A pocket server adapter needs its upper half, 10,000 a year, in a UL 94 V-0 material and no more than 18 mm above the underside. Taking the centre of that underside as datum, with x towards the server leads, it sits at z = 4.5 on a 115 x 74 mm bottom shell with lips 1 mm high at y = ±34.6 to ±35.6, x ±53.7; it stops a board whose server end is at x = 51 and whose top is at z = 4.7, and clamps it with four 2.2 mm thread-forming screws at x = -48 and 46, y = ±21, tips at z = 10, and takes three 1.45 mm light pins at x = -44.5, -39.5 and -34.5, y = 26. A laptop socket 7.7 mm wide, z 4.7 to 8.6, mouth at x = -55.6, receives a 10.6 x 8.5 mm plug that may be wrenched upward by 40 N, 20 mm outside, while two soft reliefs at y = ±10.5, z = 5.8, with 10 x 8 mm necks grooved from x = 55.1 to 56.6, pull with 40 N each.

The wrenched plug sets the most critical fit. A window in the 1 mm pocket floor passes 0.15 mm above the socket, so the shell backs the solder joints once they give that much.

I mould the shell in ABS V-0, with a 1.5 mm roof that rises to z = 14.5. The arch is stiffer than a flat lid. The recess under the rim at each end is open to the seam, so it needs no slide.

Bosses 4.4 mm across run from the roof down to the board. Their 1.8 mm pilots go 6.1 mm deep, past the screw tips, and still leave about 1.3 mm of roof. A 0.4 mm lead-in starts each screw.

The rebates give the lips 0.2 mm of play outside and above. The light pins press into 1.4 mm holes. The upper halves of the lead openings are 10.2 mm wide at the seam, and the 1.3 mm end wall drops into the reliefs' grooves.

The model, in CadQuery:

```python
"""Top shell."""

from math import asin, cos, radians, sin, tan
import cadquery as cq

LENGTH, WIDTH, HEIGHT, SIDE_R = 115, 74, 14.5, 4.5
SEAM = SIDE_R
WALL, DRAFT, ROOT_R = 1.5, 1, 0.4
RIM, RIM_DEPTH, RIM_R, END_WALL = 1, 1, 0.4, 1.3
END_X = LENGTH / 2 - RIM_DEPTH
SIDE_WALL, LIP, LIP_H, PLAY = 2.4, 1, 1, 0.2  # lap joint along both sides
RIB = 1
STOP_YS = (-19, 0, 19)
BOARD_PLAY = 0.3
POCKET_W, POCKET_H, POCKET_R, POCKET_FLOOR = 12, 9.2, 1.5, 1  # takes a mini-B plug's body, 10.6 x 8.5
PINHOLE, LED_X, LED_Y, LED_PITCH = 1.4, -39.5, 26, 5
LED_SPOTS = [(LED_X + k * LED_PITCH, LED_Y) for k in (-1, 0, 1)]
SCREWS = [(x, y) for x in (-48, 46) for y in (-21, 21)]
SCREW_L = 8
SEAT_Z = 2
PILOT = 1.8
LEAD_IN = 0.4
BOSS_D = 4.4
BOARD_X0 = -54
BOARD_X1 = 51
BOARD_T = 1.6
BOARD_Z = 3.1
BOARD_TOP = BOARD_Z + BOARD_T
SOCKET_X = -55.4
SOCKET_W = 7.7
SOCKET_H = 3.9
SOCKET_Z = BOARD_TOP + SOCKET_H / 2
WINDOW_PLAY = 0.15
LEAD_Y = 10.5
LEAD_Z = 5.8
RELIEF_R = 2.5
NECK = (10, 8)
SNUG = 0.1


def prism(inset):
    """The case's section, less inset all round, running well past both ends."""
    reach, rise, r = WIDTH / 2 - SIDE_R, HEIGHT - 2 * SIDE_R, SIDE_R - inset
    lean = asin(2 * reach * rise / (reach**2 + rise**2))
    y, z = reach + r * sin(lean), SEAM + r * cos(lean)
    return (
        cq.Workplane("YZ")
        .moveTo(-y, z)
        .threePointArc((0, HEIGHT - inset), (y, z))
        .threePointArc((reach + r, SEAM), (reach, inset))
        .lineTo(-reach, inset)
        .threePointArc((-reach - r, SEAM), (-y, z))
        .close()
        .extrude(LENGTH, both=True)
    )


def block(x0, x1, width, height, y=0, radius=0):
    """A block that narrows upwards from the seam, with its far edges along x rounded."""
    body = (
        cq.Workplane("XY", origin=((x0 + x1) / 2, y, SEAM))
        .rect(abs(x1 - x0), width)
        .extrude(height, taper=DRAFT)
    )
    if radius:
        body = body.faces(">Z").edges("|X").fillet(radius)
    return body


def flared_block(x0, x1, width, height, y=0, draft=DRAFT):
    """A block that widens upwards from the seam."""
    growth = 2 * height * tan(radians(draft))
    return (
        cq.Workplane("XY", origin=((x0 + x1) / 2, y, SEAM))
        .rect(x1 - x0, width)
        .workplane(offset=height)
        .rect(x1 - x0 + growth, width + growth)
        .loft(ruled=True)
    )


def cones(spots, d0, d1, z, height):
    """Round posts, d0 across at z and d1 across at their top."""
    return (
        cq.Workplane("XY", origin=(0, 0, z))
        .pushPoints(spots)
        .eachpoint(cq.Solid.makeCone(d0 / 2, d1 / 2, height), useLocalCoordinates=True)
    )


def posts(spots, d, z, height):
    """Straight round posts, d across."""
    return cq.Workplane("XY", origin=(0, 0, z)).pushPoints(spots).circle(d / 2).extrude(height)


inner, pocket_x = END_X - END_WALL, END_WALL - END_X

outside = (
    prism(0)
    .intersect(block(-LENGTH / 2, LENGTH / 2, 2 * WIDTH, HEIGHT))
    .faces("<X or >X")
    .edges("not <Z")
    .fillet(RIM_R)
)

# The room inside, less the fittings in it
room = (
    prism(WALL)
    .intersect(block(-inner, inner, WIDTH - 2 * SIDE_WALL, HEIGHT))
    .faces("<X or >X")
    .edges("not <Z")
    .fillet(ROOT_R)
    .cut(flared_block(-LENGTH, pocket_x + POCKET_FLOOR, POCKET_W + 2 * END_WALL, HEIGHT))
    .cut(cones(SCREWS, BOSS_D, BOSS_D + 2 * HEIGHT * tan(radians(DRAFT / 2)), BOARD_TOP, HEIGHT))
)
for y in STOP_YS:  # they stop the board and brace the wall beside the leads
    room = room.cut(flared_block(BOARD_X1 + BOARD_PLAY, END_X, RIB, HEIGHT, y, DRAFT / 2))
wall = room.faces(cq.selectors.NearestToPointSelector((0, 0, HEIGHT))).val()
room = room.newObject([e for ring in wall.innerWires() for e in ring.Edges()]).fillet(ROOT_R)

# The room behind the rim at each end; the near one has the pocket for the laptop's plug
near, far = (prism(RIM).intersect(block(s * END_X, s * LENGTH, 2 * WIDTH, HEIGHT)) for s in (-1, 1))
pocket = block(-LENGTH / 2, pocket_x, POCKET_W, SOCKET_Z + POCKET_H / 2 - SEAM, radius=POCKET_R)

result = outside.cut(room).cut(near.union(pocket)).cut(far)
for s in (-1, 1):
    result = result.cut(
        block(
            inner - 1,
            END_X + RIM_DEPTH / 2,
            NECK[0] + 2 * SNUG,
            LEAD_Z + NECK[1] / 2 - SEAM,
            s * LEAD_Y,
            radius=RELIEF_R - 0.5,
        )
    )

result = (
    result.cut(posts(SCREWS, PILOT, BOARD_TOP, SEAT_Z + SCREW_L + 0.8 - BOARD_TOP))
    .cut(cones(SCREWS, PILOT + 2 * LEAD_IN, PILOT - 2 * LEAD_IN, BOARD_TOP, 2 * LEAD_IN))
    .cut(posts(LED_SPOTS, PINHOLE, SEAM, HEIGHT))
    .cut(
        block(
            -END_X,
            SOCKET_X + 3,
            SOCKET_W + 2 * WINDOW_PLAY,
            BOARD_TOP + SOCKET_H + WINDOW_PLAY - SEAM,
            radius=0.6,
        )
    )
)
for s in (-1, 1):  # rebates for the lips
    result = result.cut(
        block(BOARD_X0, -BOARD_X0, 2 * (LIP + PLAY), LIP_H + PLAY, s * (WIDTH / 2 - SIDE_WALL))
    )
```
